A drone's nose wheel folds aft into its belly, below the battery bay. A cover must keep the dirt and water that it brings out of that bay. In mm: x from the centre plane, y aft from the rear face of a cross frame, z from the ground.
- The leg comes through an opening in the frame, 48 wide and up to z 394; the cover is joined to the frame round it.
- Folded wheel: Ø56 × 17, its axle at y 92, z 380. Fork and axle screw reach x ±18. The wheel arrives from below.
- Belly slot: x ±24, ending at y 128.
- The belly's inner face rises from z 336 at the frame to 341 at the slot's end. It is bare to x ±33 and y 139.
- The battery tray's underside is at z 428.
- No load but air pressure. 60 a year.

Hardly any force acts here, so the cover can be as thin as it prints well: 1.2 mm of PA12, dyed black. Only the bevel between the roof and the rear wall is thinner, 0.85 mm; that still prints, and air pressure hardly loads it. Powder printing also lets its flange follow the curved belly without a tool.

Inside, it is 48.4 mm wide, just wider than the slot, which leaves about 6 mm beside the axle screw. The rear wall stands at y = 130, almost 10 mm behind the tyre. The roof is at z = 413, 5 mm over the tyre. Since the wheel comes up from below and is highest when folded, that gap is the smallest.

At the frame the roof starts lower, at z = 398, just over the leg's opening, and climbs to full height within 60 mm. Its outside stays almost 14 mm under the battery tray.

A flange, also 1.2 mm thick, runs round the slot out to x = ±31 and y = 137. It stays on the bare skin and gives the bond its area.

The model, in CadQuery:

```python
"""Wheel well. Behind the cross frame it shuts the leg's well over the folded wheel; its flange is bonded on the belly. y is the aircraft's: the frame's rear face lies at y = -328."""

import cadquery as cq

BOND = 0.2
GLUE = 0.12
THIN = 2
LIGHT_WALL = 1.2
POD = [
    (-1350, 66, 496, 58, 495, 61, 484),
    (-1300, 84, 531, 68, 521, 71, 432),
    (-1245, 101, 561, 78, 547, 86, 386),
    (-1175, 118, 590, 87, 572, 104, 344),
    (-1120, 127, 607, 93, 587, 110, 338),
    (-1000, 140, 632, 102, 608, 115, 335),
    (-700, 150, 658, 111, 629, 119, 331),
    (-400, 152, 657, 114, 633, 119, 334),
    (0, 150, 637, 116, 620, 116, 351),
    (200, 146, 627, 115, 613, 112, 370),
    (350, 141, 620, 111, 606, 106, 387),
    (540, 132, 613, 104, 598, 97, 402),
    (700, 117, 606, 93, 590, 85, 414),
    (780, 97, 594, 77, 578, 70, 430),
    (825, 76, 578, 60, 565, 54, 447),
    (855, 54, 561, 42, 551, 39, 469),
]
POD_STATIONS = [-1342, -1332, *range(-1320, -1110, 15), -1105, -1075, -1040, *range(-1000, 700, 50), 700, 730, 756, 780, 800, 816, 830, 843, 855]
SEAM_Z = 490
SHELL = 1.0
BAY_FRAME_Y = -330
FLOOR_Z = 402
LEG_SLOT_HALF = 24
LEG_SLOT_Y = (-670, -200)
WHEEL_WELL_Z = 413


def blend(rows, at):
    """The row at this station, on curves that pass through the given rows and never overshoot them."""
    steps = [b[0] - a[0] for a, b in zip(rows, rows[1:])]
    rates = [[(v - u) / h for u, v in zip(a, b)] for a, b, h in zip(rows, rows[1:], steps)]
    slopes = [rates[0], *([3 * (g + h) / ((2 * h + g) / p + (h + 2 * g) / q) if p * q > 0 else 0 for p, q in zip(a, b)] for a, b, g, h in zip(rates, rates[1:], steps, steps[1:])), rates[-1]]
    k = min(max(sum(r[0] <= at for r in rows) - 1, 0), len(steps) - 1)
    h, t = steps[k], (at - rows[k][0]) / steps[k]
    return [(1 + 2 * t) * (1 - t) ** 2 * a + t * (1 - t) ** 2 * h * p + t * t * (3 - 2 * t) * b + t * t * (t - 1) * h * q for a, b, p, q in zip(rows[k], rows[k + 1], slopes[k], slopes[k + 1])]


def pod_arch(y, side, inset=0.0, rim=0.0):
    """Five edges over the upper (side 1) or lower (side -1) half of the pod at y, from +x to -x, inset inside its skin and ending rim short of the seam."""
    _, wide, crown, chine_x, chine_z, belly, keel = blend(POD, y)
    if side > 0:
        corner, middle, up, across = (chine_x, chine_z - SEAM_Z), 2 * crown - chine_z - SEAM_Z, 0.16, 0.07
    else:
        corner, middle, up, across = (belly, (SEAM_Z - keel) * 0.975), (SEAM_Z - keel) * 1.025, 0.36, 0.24
    cage = [cq.Vector(wide, 0), cq.Vector(wide - 0.24 * (wide - corner[0]), 0.55 * corner[1]), cq.Vector(*corner), cq.Vector(0, middle)]
    ways = [(b - a).normalized() for a, b in zip(cage, cage[1:])]
    inward = [cq.Vector(-w.y, w.x) for w in ways]
    foot = cq.Vector(wide - inset, rim)
    bulge, knee = [cage[k + 1] + (inward[k] + inward[k + 1]) * (inset / (1 + inward[k].dot(inward[k + 1]))) for k in (0, 1)]
    peak = cq.Vector(0, middle + inset / inward[2].y)
    below = cage[2] + (cage[1] - cage[2]) * up + inward[1] * inset
    above = cage[2] + (cage[3] - cage[2]) * across + inward[2] * inset
    half = [foot, bulge, below, knee, above]
    points = [cq.Vector(p.x, y, SEAM_Z + side * p.y) for p in (*half, peak, *(cq.Vector(-p.x, p.y) for p in half[::-1]))]
    return [cq.Edge.makeBezier(points[k:k + 3]) for k in range(0, 10, 2)]


def pod_ring(y, inset=0.0):
    return cq.Wire.assembleEdges(pod_arch(y, 1, inset) + pod_arch(y, -1, inset))


def pod_stations(start, end):
    return [start, *(y for y in POD_STATIONS if start + 6 < y < end - 6), end]


def pod(start, end, inset=0.0):
    """The pod between two stations, as one solid."""
    return cq.Workplane(obj=cq.Solid.makeLoft([pod_ring(y, inset) for y in pod_stations(start, end)]))


front, back, half = BAY_FRAME_Y + THIN + GLUE, LEG_SLOT_Y[1] + 2, LEG_SLOT_HALF + BOND


def room(grow):
    corners = [(front, 320), (back + grow, 320), (back + grow, WHEEL_WELL_Z - 16), (back - 16, WHEEL_WELL_Z + grow), (front + 60, WHEEL_WELL_Z + grow), (front, FLOOR_Z - 4 + grow)]
    return cq.Workplane("YZ", origin=(-half - grow, 0, 0)).polyline(corners).close().extrude(2 * (half + grow))


flange = (
    cq.Workplane("XY", origin=(0, front, 320))
    .box(2 * (half + 7), back + 7 - front, 40, centered=(True, False, False))
    .cut(pod(-350, -150, SHELL + GLUE + LIGHT_WALL))
)

well = (
    room(LIGHT_WALL)
    .union(flange)
    .intersect(pod(-350, -150, SHELL + GLUE))
    .cut(room(0))
)

result = well
```
